This plate closes the rear of a welded box column that carries a robot arm on top and a tilting table on its front.

- Datum: middle of the plate's lower edge, on the column's foot plate.
- Side plates: 10 mm thick, inner faces 556 mm apart; this plate ends flush with their rear edges.
- Top plate: underside 1,042 mm above the datum.
- Tilt motor: 130 mm square, 260 mm long, lying front to rear, centre 732 mm up. It must come out rearward.
- Arm motor: hangs inside, its lower end 936 mm up. Its plug and screws are reached by hand from the rear.
- The outer wall behind has an opening 420 mm wide, from 77 to 1,027 mm up.
- Load: the arm's peak turning torque of 2,880 N m puts 2.4 kN of sideways shear across this plate, either way.
- 20 a year, indoors, painted with the column.

The plate has two jobs that pull against each other: stiffen the box, and let two motors be serviced. A frame does both. I cut it by laser from 10 mm S235, the same as the sides, so that it welds to them without a mismatch.

The outline is 556 x 1,042, filling the gap between the four neighbours. The window is 380 wide and runs from 121 to 941 above the foot. That passes the 130 mm motor with room for both hands, stays inside the wall's opening, and ends just above the lower end of the arm motor.

Bands 88 wide remain at the sides. Under 2.4 kN each bends as a post fixed at both ends: 1,200 N x 410 mm = 490 N m, on 10 x 88² / 6 = 12,900 mm³, gives 38 MPa. The window's corners have a radius of 60, because that bending peaks there.

The model, in CadQuery:

```python
"""Column back. The origin is the middle of its rear face, 521 above the lower edge; y points up, z to the column's front."""

import cadquery as cq

THICK = 3
PAD_H = 25
BASE = 320
FLOOR = BASE + THICK
COLUMN_W = 576
PLATE, WEB = 25, 10
COLUMN_FOOT = FLOOR + PAD_H
COLUMN_TOP = 1440
COLUMN_H = COLUMN_TOP - COLUMN_FOOT - 2 * PLATE

window = (
    cq.Workplane("XY")
    .center(0, 10)
    .rect(380, 820)
    .extrude(WEB)
    .edges("|Z")
    .fillet(60)
)

result = (
    cq.Workplane("XY")
    .rect(COLUMN_W - 2 * WEB, COLUMN_H)
    .extrude(WEB)
    .cut(window)
)
```
